At the tip of each arm of a spraying drone, one motor points up and one down. The block holds both to the arm's tube.

Datum: where the rotors' axis crosses the tube's axis; x outward along the tube, z up. This is a right-hand arm; on the left arms the same block is turned over, with z down.
- Carbon tube, 56 mm outside, ending at x = 46 mm. A soft plug closes the opening beyond it.
- Motor faces at z = ±48 mm. Both motors lean 2° toward +y.
- Each motor has a 92 mm foot, a centring spigot 62 mm across and 2 mm high, and four M6 screws that reach 11 mm past its face, at 36 mm radius, 32° either side of the tube's axis.
- Three 5 mm leads per motor come from the inboard +y side, pass the block's wall in a soft grommet made for a 14 mm hole, and enter the motor's foot at x = -38 mm.
- Per motor: 370 N of thrust, 30 N·m of torque and 40 N·m of rocking that peaks twice a turn, as the rotor has two blades, at up to 2,000 rpm.
- Outdoors, in corrosive mist. 80,000 a year.

Two accurate faces and a bore in one light piece, 80,000 times a year: that is a die-casting, in A380, with the fits machined afterwards. Bare A380 would corrode in the mist, so the block is painted, all but its fits.

The body is an eight-sided box 112 mm long, open above and below, with a sleeve for the tube through its middle. The side walls are about 2.5 mm at the rims and thicken toward the parting. Each screw boss has a rib to the side wall, so the rocking moment goes into the walls and not just the sleeve.

A 3 mm web closes the box at mid-height, and the ribs divide each side of it into six cells. Without drains, liquid that gets past the upper motor's foot could stand there over 20 mm deep. So the block has twelve 5 mm drains at z = ±4.2 mm, which clear the web by 0.2 mm: one through each corner and one through the middle of each long side, above and below the web, as either face may be the upper one. An end mill plunges them, as those in the long sides start on the edge of a pad.

The sleeve is bored to 56.2 mm, which leaves 0.1 mm of glue all round over 102 mm of tube. An M6 bolt crosses it at x = -36 mm in case the bond fails.

Both motor faces are milled at their 2° lean, with a recess 2.5 mm deep for the spigot and M6 threads 13 mm deep, 2 mm more than the screws reach. Two 14 mm holes through the inboard corner let the leads in, one above and one below the tube.

The model, in build123d:

```python
"""Motor block."""

import math
from collections import namedtuple
from build123d import *

DRAFT = 1.0
CORE_DRAFT = 1.5
STOCK = 0.4  # left on cast faces that are machined
BOND = 0.2  # play of a bonded or bolted tube in its socket
LEAD_IN = 0.5
SEAM = 127  # where a round face closes, clear of the partings
PITCH = {3: 0.5, 4: 0.7, 5: 0.8, 6: 1.0, 8: 1.25, 10: 1.5, 12: 1.75}  # ISO 261 coarse
CLEAR = {3: 3.4, 4: 4.5, 5: 5.5, 6: 6.6, 8: 9.0}  # ISO 273 medium
BASE_PILOT_D = 62
BASE_PILOT_H = 2
BASE_BOLT_R = 36
OUTER_TUBE_D = 56
WEDGE = 2
BLOCK_L, BLOCK_W, BLOCK_H, BLOCK_CHAMFER, BLOCK_BOLT_X, BLOCK_LEAD_Z = 56, 48, 48, 15, -36, 30  # halves
PHASE_HOLE = 14
DRAIN_D, DRAIN_Z = 5, 4.2  # just off the web
CUT, KEEP = Mode.SUBTRACT, Mode.INTERSECT
MINUS_Y = (0, -1, 0)
BOTH = (1, -1)
Drilling = namedtuple("Drilling", "at along d depth thread ream fine", defaults=(0, False, 0))  # with a thread depth, d is the thread's size; fine: its pitch, if not coarse


def sin(a):
    return math.sin(math.radians(a))


def cos(a):
    return math.cos(math.radians(a))


def tan(a):
    return math.tan(math.radians(a))


def polar(r, a):
    return r * cos(a), r * sin(a)


def rect(x0, x1, y0, y1):
    return [(x0, y0), (x1, y0), (x1, y1), (x0, y1)]


def outline(points, r=0):
    """A sketch through points, its corners rounded by r."""
    area = sum(a[0] * b[1] - a[1] * b[0] for a, b in zip(points, [*points[1:], points[0]]))
    with BuildSketch() as sketch:
        Polygon(*(points if area > 0 else points[::-1]), align=None)
        if r:
            fillet(sketch.vertices(), r)
    return sketch.face()


def pad(points, z0, z1, draft=0.0, r=0, at=Plane.XY):
    """The outline extruded from z0 to z1, narrowing by the draft."""
    face = outline([(x, y if z1 > z0 else -y) for x, y in points], r)
    solid = extrude(face, abs(z1 - z0), taper=draft, mode=Mode.PRIVATE).solid()
    return solid.moved(at.location * Pos(0, 0, z0) * Rot(0 if z1 > z0 else 180, 0, 0))


def block(x0, x1, y0, y1, z0, z1, r=0):
    return pad(rect(x0, x1, y0, y1), z0, z1, r=r)


def pads(points, z0, z1, parting=0.0, draft=DRAFT, r=0, at=Plane.XY):
    """The outline drafted both ways from a parting."""
    return pad(points, parting, z0, draft, r, at).fuse(pad(points, parting, z1, draft, r, at))


def turned(profile, at=Plane.XY):
    """The (radius, height) profile revolved."""
    return revolve(Plane.XZ * outline(profile), Axis.Z, mode=Mode.PRIVATE).solid().moved(at.location * Rot(0, 0, SEAM))


def peg(d, z0, z1, draft=0.0, on=(0, 0), at=Plane.XY):
    """A round of d at z0 that narrows toward z1."""
    return turned([(0, z0), (d / 2, z0), (d / 2 - abs(z1 - z0) * tan(draft), z1), (0, z1)]).moved(at.location * Pos(*on))


def seat(d, floor, mouth, at=Plane.XY):
    """A bore with a lead-in at its mouth."""
    return turned([(0, floor), (d / 2, floor), (d / 2, mouth - math.copysign(LEAD_IN, mouth - floor)), (d / 2 + LEAD_IN, mouth), (0, mouth)], at)


def cored(d, floor, mouth, at=Plane.XY):
    """The same bore as it is cast, with draft and stock."""
    return peg(d - 2 * STOCK, mouth, floor, CORE_DRAFT, at=at)


def mirrored(points):
    """The points and their mirror images in x."""
    return [*points, *((-p[0], *p[1:]) for p in reversed(points))]


def cross_bolt(centre, out, near, far, d):
    """A clearance hole into the wall that looks along out, and a thread in the wall opposite."""
    c, o = Vector(centre), Vector(out)
    return [Drilling(tuple(c + o * near), tuple(-o), CLEAR[d], 0.6 * near), Drilling(tuple(c - o * far), tuple(o), d, 0.6 * far + 4, 0.55 * far)]


def drill(holes):
    """Drills, reams and taps the piece in hand."""
    cuts = []
    for h in holes:
        r = (h.d - (h.fine or PITCH[h.d])) / 2 if h.thread else h.d / 2
        top = [(r, h.thread), (h.d / 2, h.thread), (h.d / 2, -1)] if h.thread else [(r, -1)]
        cuts.append(turned([(0, -1), (0, h.depth), (r, h.depth - 0.6 * r), *top], Plane(h.at, z_dir=h.along)))
    add(cuts, mode=CUT)


BASE_BOLTS = mirrored([polar(BASE_BOLT_R, s * 32) for s in BOTH])
BLOCK_FACES = (Pos(0, 0, BLOCK_H) * Rot(-WEDGE, 0, 0), Pos(0, 0, -BLOCK_H) * Rot(180 + WEDGE, 0, 0))
BLOCK_HOLES = [*cross_bolt((BLOCK_BOLT_X, 0, 0), MINUS_Y, BLOCK_W + 1, BLOCK_W + 1, 6),
               *(Drilling((-50.5, 40.5, s * BLOCK_LEAD_Z), (*polar(1, -45), 0), PHASE_HOLE, 11) for s in BOTH)]
# One for each cell between the ribs, above and below the web: through the corners and the long sides
BLOCK_DRAINS = [Drilling((x, s * y, z), (-x / 49, -s, 0), DRAIN_D, 9) for x, y in ((-49, 44), (0, 49), (49, 44)) for s in BOTH for z in (DRAIN_Z, -DRAIN_Z)]


def octagon(x, y, c):
    return mirrored([(x - c, -y), (x, c - y), (x, y - c), (x - c, y)])


def bar(a, b, t):
    """The outline of a rib of thickness t from a to b."""
    n = Vector(a[1] - b[1], b[0] - a[0]).normalized() * t / 2
    return [(a[0] - n.X, a[1] - n.Y), (b[0] - n.X, b[1] - n.Y), (b[0] + n.X, b[1] + n.Y), (a[0] + n.X, a[1] + n.Y)]


def pilots(at, height, depth, d=4.9):
    """Cored holes from above and below, which the drills open."""
    return [peg(d, s * height, s * (height - depth), 2, at) for s in BOTH]


def block_cores():
    return [cored(OUTER_TUBE_D + BOND, 0, s * BLOCK_L, Plane.YZ) for s in BOTH]


def block_pins():
    return [peg(4.8, s * (BLOCK_W + 1), s * (BLOCK_W - 17), 2, (BLOCK_BOLT_X, 0), Plane.XZ) for s in BOTH]


as_cast = False

high = BLOCK_H + 4
with BuildPart() as part:
    add(pads(octagon(BLOCK_L + 2, BLOCK_W, BLOCK_CHAMFER), -high, high, r=5))
    add([pad(octagon(BLOCK_L - 2.3, BLOCK_W - 3.2, BLOCK_CHAMFER - 3), s * high, s * 1.5, CORE_DRAFT, 4) for s in BOTH], mode=CUT)
    add([pad(bar((x, y), (x, math.copysign(BLOCK_W - 1, y)), 4.2), s, s * high, 0.8) for x, y in BASE_BOLTS for s in BOTH])
    add([peg(13.6, s, s * high, DRAFT, p) for p in BASE_BOLTS for s in BOTH])
    add(peg(OUTER_TUBE_D + 6, 1 - BLOCK_L, BLOCK_L - 1, at=Plane.YZ))
    add(peg(12, -BLOCK_W - 1, BLOCK_W + 1, on=(BLOCK_BOLT_X, 0), at=Plane.XZ))
    add([pads(rect(-30, 36, s * (BLOCK_W - 1), s * (BLOCK_W + 1)), -3, 3) for s in BOTH])
    add([pads(bar((44.6, s * 45.6), (50.6, s * 39.6), 4), -33, 33) for s in BOTH])  # pads on the outer corners
    add([pin for p in BASE_BOLTS for pin in pilots(p, BLOCK_H + 2, 23)] + block_pins(), mode=CUT)
    add(block(-BLOCK_L, BLOCK_L, -60, 60, -60, 60), mode=KEEP)
    add([face * block(-70, 70, -70, 70, STOCK * as_cast, 20) for face in BLOCK_FACES], mode=CUT)
    if as_cast:
        add(block_cores(), mode=CUT)
    else:
        add(seat(OUTER_TUBE_D + BOND, BLOCK_L, -BLOCK_L, Plane.YZ), mode=CUT)
        for face in BLOCK_FACES:
            add(face * peg(BASE_PILOT_D, 0, -BASE_PILOT_H - 0.5), mode=CUT)
            drill([Drilling((face * Pos(*p)).position, -Plane(face).z_dir, 6, 17, 13) for p in BASE_BOLTS])
        drill(BLOCK_HOLES + BLOCK_DRAINS)

result = part.part
```
